Design the holder that grips an umbrella's handle on a golf trolley. Handles run from 17 to 35 mm across.

It pivots on an M6 bolt and locks in 15° steps against a face, 38 across, with 24 radial grooves: 2.6 wide at the face, 1.4 deep, each flank leaning 30° from the pivot's axis, from radius 15.8 outward. Seen from the far end of the pivot, one tooth lies 3.8° counter-clockwise from the tube's axis. The bolt is 65 long and starts 4 mm behind that face; a 1.6 mm washer and 10 mm of knob thread also come out of its length.

An M6 thumb screw, 35 long, clamps the handle from the side away from the grooved face. Its thread is a brass insert, 7 across and 10 long. Allow about 190 mm of handle depth. We'll settle the hold in wind by test. Full sun and rain, 1,500 a year.

I mould this in ASA, which keeps its strength and colour in sunlight.

The tube reaches 207 mm from the pivot. Its bore tapers by 0.55° a side so that the long core draws out, and it is still 35.6 at the bottom, enough for a 35 mm handle. The wall is 2 mm, with a thicker lip at the mouth.

Without a drain, the tube with its mouth up would be a closed cup as far as the thumb screw, and rain could stand almost 140 mm deep in it. So two 4 mm holes go through the bore's floor, parallel to the tube's axis, 13 mm to either side of the pivot's axis and 6 mm from the tube's axis toward the thumb screw. The floor is the round of the eye, so water runs off it to those two sides. Each hole opens into one of the eye's cored pockets, at the end that the grooved face doesn't close, and pins on the long core mould them.

The pivot end is a round eye, 48 long, which suits the bolt. Solid, it would sink badly, so it is cored from both ends to a 3 mm floor and six ribs. One end has 24 teeth, 1.2 high for grooves of 1.4, so they bear on their flanks.

The thumb screw's boss stands 160 mm along and rises to 32 mm from the tube's axis. Fully in, the screw's tip passes the axis by 3 mm and still pins a 17 mm handle against the far wall.

The part in build123d (millimetres):

```python
"""Umbrella tube.

The origin is on the pivot's axis, in the middle of the eye. X runs along the tube, Z along the pivot toward the thumb screw's side; the grooved face lies at z = -24.
"""

import math
from build123d import *

LEFT, RIGHT = -1, 1
SIDES = (LEFT, RIGHT)
DRAFT = 0.7
INSERT_MELT = 0.26  # seats for heat-set inserts are this much under size at their bottom


def sin(angle):
    return math.sin(math.radians(angle))


def cos(angle):
    return math.cos(math.radians(angle))


def tan(angle):
    return math.tan(math.radians(angle))


def reach(start, length, heading):
    return start[0] + length * cos(heading), start[1] + length * sin(heading)


def along(steps, start=(0, 0), heading=0):
    """The end and the heading of a run of straights (length) and bends (angle, radius)."""
    for step in steps:
        angle, length = (step[0], 2 * step[1] * sin(abs(step[0]) / 2)) if isinstance(step, tuple) else (0, step)
        start, heading = reach(start, length, heading + angle / 2), heading + angle
    return start, heading


PIVOT = (-8, 196)
MAST_HEADING = 77
MAST_R = 805
MAST_BEND = 31
MAST_RUN = 40
HINGE, MAST_TOP_HEADING = along([MAST_RUN, (MAST_BEND, MAST_R), MAST_RUN], PIVOT, MAST_HEADING)
TOOTH_FLANK = 30
HANDLE_HEADING = 49
HANDLE_R = 620
HANDLE_RUN = 40
CLAMP, CLAMP_HEADING = along([HANDLE_RUN, (-29.2, HANDLE_R)], HINGE, HANDLE_HEADING)
CLAMP_FACE_R = 19
UMBRELLA_HEADING, UMBRELLA_LENGTH, UMBRELLA_R, UMBRELLA_WALL, UMBRELLA_DRAFT = 211, 207, 21.6, 2, 0.55  # 35.6 across at the floor, for a 35 handle
UMBRELLA_BAND, UMBRELLA_PAD = (30, 150, 18, 0.6), (142, 174, 25, 1.5)  # raised on the tube: from, to, width, height
UMBRELLA_WINDOW = (178, 197, 14, 4)  # a T: from, to, its bar's length, width
EYE_HALF = 24
THUMB_X = 160
THUMB_BOSS = 32
EYE_TEETH = 24
EYE_TOOTH = (2.6, 1.2)
EYE_RIBS = 6
DRAIN_D, DRAIN_Y, DRAIN_Z = 4, 13, 6  # a hole on either side of the pivot, toward the thumb screw's side


def half_section(outside, bore=None):
    bore = bore or [(0, outside[0][1]), (0, outside[-1][1])]
    with BuildSketch(Plane.XZ) as section:
        Polygon(*outside, *bore[::-1], align=None)
    return section.sketch


def radial(heading, radius, z=0):
    """On a round face about Z, looking out."""
    return Plane((*reach((0, 0), radius, heading), z), x_dir=(0, 0, 1), z_dir=(cos(heading), sin(heading), 0)).location


def rounded_box(size, corner, z0, z1, draft=DRAFT, at=(0, 0)):
    """Has its size at z0 and narrows toward z1."""
    less = 2 * abs(z1 - z0) * tan(draft)
    with BuildPart() as box:
        for z, cut in ((z0, 0), (z1, less)):
            with BuildSketch(Plane((*at, z))):
                RectangleRounded(size[0] - cut, size[1] - cut, corner - cut / 2)
        loft(ruled=True)
    return box.part


def peg(radius, z0, z1, draft=DRAFT):
    """A round boss or core with that radius at z0, narrowing toward z1."""
    with BuildPart() as cone:
        revolve(half_section([(radius, z0), (radius - abs(z1 - z0) * tan(draft), z1)]), Axis.Z)
    return cone.part


def insert_seat(d, length):
    """The tapered seat of a heat-set insert, from its mouth at z = 0 up, as a bore's outline."""
    bottom = (d + 1 - INSERT_MELT) / 2
    return [(bottom + length * tan(0.55), 0), (bottom, length)]


def turned(outside, bore=None):
    with BuildPart() as piece:
        revolve(half_section(outside, bore), Axis.Z)
    return piece.part


def eye_tooth(inner, outer, deeper=0):
    """A face tooth of the umbrella holder, from z = 0 down; the grooves that it locks into are deeper, so that the flanks bear."""
    width, height = EYE_TOOTH
    with BuildPart() as tooth:
        with BuildSketch(Plane.YZ.offset(inner)):
            Trapezoid(width, height + deeper, 90 - TOOTH_FLANK, rotation=180, align=(Align.CENTER, Align.MIN))
        extrude(amount=outer - inner)
    return tooth.part


def umbrella_room():
    """The bore, along X."""
    with BuildPart() as room:
        with Locations(radial(0, 0)):
            add(peg(UMBRELLA_R - UMBRELLA_WALL, UMBRELLA_LENGTH, CLAMP_FACE_R - 7, UMBRELLA_DRAFT))
        Cylinder(CLAMP_FACE_R, 2 * EYE_HALF, mode=Mode.SUBTRACT)
    return room.part


def umbrella_radius(x):
    return UMBRELLA_R - (UMBRELLA_LENGTH - x) * tan(UMBRELLA_DRAFT)


def umbrella_relief(start, end, width, height):
    """An oblong that follows the tube's wall, on the thumb screw's side."""
    with BuildPart() as relief:
        with Locations(radial(0, 0) * Rot(0, 0, 90)):
            add(turned([(umbrella_radius(x) + height, x) for x in (0, UMBRELLA_LENGTH)]))
        add(rounded_box((end - start, width), 0.45 * width, 10, THUMB_BOSS, 2, ((start + end) / 2, 0)), mode=Mode.INTERSECT)
    return relief.part


eye, neck, lip = CLAMP_FACE_R, 26, UMBRELLA_LENGTH - 4
start, end, bar, width = UMBRELLA_WINDOW
with BuildPart() as pocket:  # one of those that core the eye, between its ribs
    with BuildSketch(Plane.XY.offset(EYE_HALF)) as sector:
        Circle(eye - 2.6)
        Circle(6.2, mode=Mode.SUBTRACT)
        apex = (1 / sin(180 / EYE_RIBS), 0)
        Polygon(apex, reach(apex, 2 * eye, -180 / EYE_RIBS), reach(apex, 2 * eye, 180 / EYE_RIBS), align=None, mode=Mode.INTERSECT)
        fillet(sector.vertices(), 1)
    extrude(amount=1.5 - EYE_HALF, taper=0.6)
with BuildPart() as tube:
    with Locations(radial(0, 0) * Rot(0, 0, 90)):
        add(turned([(eye - 0.6, 2), (umbrella_radius(neck), 10), (umbrella_radius(neck), neck), (umbrella_radius(lip), lip), (UMBRELLA_R + 1.2, UMBRELLA_LENGTH - 2), (UMBRELLA_R + 1, UMBRELLA_LENGTH)]))
    revolve(half_section([(eye, -EYE_HALF), (eye + 0.4, 0), (eye, EYE_HALF)]), Axis.Z)
    add([umbrella_relief(*UMBRELLA_BAND), umbrella_relief(*UMBRELLA_PAD)])
    with Locations((THUMB_X, 0)):
        add(peg(6.6, 8, THUMB_BOSS))
    add(umbrella_room(), mode=Mode.SUBTRACT)
    with BuildSketch(Plane.XY.offset(UMBRELLA_R)) as window:
        with Locations((end, 0)):
            Rectangle(end - start, width, align=(Align.MAX, Align.CENTER))
            Rectangle(width, bar, align=(Align.MAX, Align.CENTER))
        fillet(window.vertices(), 1)
    extrude(amount=-UMBRELLA_R / 3, taper=1, mode=Mode.SUBTRACT)
    with PolarLocations(0, EYE_RIBS):
        add([pocket.part, mirror(pocket.part, Plane.XY, mode=Mode.PRIVATE)], mode=Mode.SUBTRACT)
    with Locations((0, 0, -EYE_HALF)), PolarLocations(0, EYE_TEETH, CLAMP_HEADING - UMBRELLA_HEADING):
        add(eye_tooth(eye - 2.5, eye - 0.1))
    for side in SIDES:
        add(peg(3.45, side * EYE_HALF, 0, 0.6), mode=Mode.SUBTRACT)
        with Locations(Pos(0, side * DRAIN_Y, DRAIN_Z) * radial(0, 0)):  # drains the bore into a pocket; widens toward the mouth, as its pin draws with the long core
            add(peg(DRAIN_D / 2, 5, eye, -DRAFT), mode=Mode.SUBTRACT)
    with Locations(Pos(THUMB_X, 0, THUMB_BOSS) * Rot(180, 0, 0)):
        add(turned([*insert_seat(6, 10), (3.3, 10), (3.2, 18)]), mode=Mode.SUBTRACT)

result = tube.part
```
